On each side of a rack-carrying vehicle, a 12 mm steel plate arm rocks a few degrees on a fixed 16 mm pin between two lugs whose inner faces are 56.6 mm apart, and this part joins the arm, midway between them, to its bearings. The bearings are two flanged bronze bushes, 22 mm outside and 17 mm long in the bore, with flanges 29 mm across and 3 mm thick that face the lugs and should leave 0.6 mm of end play in all. The joint carries up to 1.8 kN across the pin and a sideways moment of 70 N m; the hole in the arm may be cut to suit, and the yearly need is 300.

Length follows from the lugs: 56.6 less two 3 mm flanges and 0.6 mm of play is 50 mm. I turn the hub from S235 bar, which welds readily to the arm.

The outside is 34 mm. That leaves a 6 mm wall round the 22 mm bore and an end face wide enough to back the whole 29 mm flange.

A collar of 40 mm diameter, 3 mm thick, begins 6 mm from mid-length. The 12 mm arm rests against it, so the arm is welded square to the bore and sits in the middle.

Welding pulls a bore out of round. The hub is therefore only drilled at first, and reamed to 22 mm for the press fit once it is in the arm. Both bushes then share one straight bore, with 16 mm between them to resist the sideways moment.

The model, in FreeCAD:

```python
"""Rocker hub."""

import FreeCAD as App
import Part
from FreeCAD import Vector

LEAD_IN = 0.5
ROCKER_T = 12
HUB_D, HUB_BORE, HUB_L, COLLAR_D, COLLAR_T = 34, 22, 50, 40, 3


def stepped(*steps, chamfer=LEAD_IN):
    """A turned outline (r, z) from steps (diameter, z from, z to), with both ends broken; a negative chamfer is a bore's."""
    points = [(d / 2, z) for d, *span in steps for z in span]
    (r0, z0), (r1, z1) = points[0], points[-1]
    return [(r0 - chamfer, z0), (r0, z0 + abs(chamfer)), *points[1:-1], (r1, z1 - abs(chamfer)), (r1 - chamfer, z1)]


def bored(*steps):
    return stepped(*steps, chamfer=-LEAD_IN)


HUB_OUT = stepped((HUB_D, -HUB_L / 2, ROCKER_T / 2), (COLLAR_D, ROCKER_T / 2, ROCKER_T / 2 + COLLAR_T), (HUB_D, ROCKER_T / 2 + COLLAR_T, HUB_L / 2))
HUB_IN = bored((HUB_BORE, -HUB_L / 2, HUB_L / 2))


def section(outside, inside):
    """Half the section of a turned piece."""
    points = [Vector(r, 0, z) for r, z in outside + inside[::-1]]
    return Part.Face(Part.makePolygon(points + points[:1]))


hub = section(HUB_OUT, HUB_IN).revolve(Vector(0, 0, 0), Vector(0, 0, 1), 360)

result = hub
Part.show(result)
```
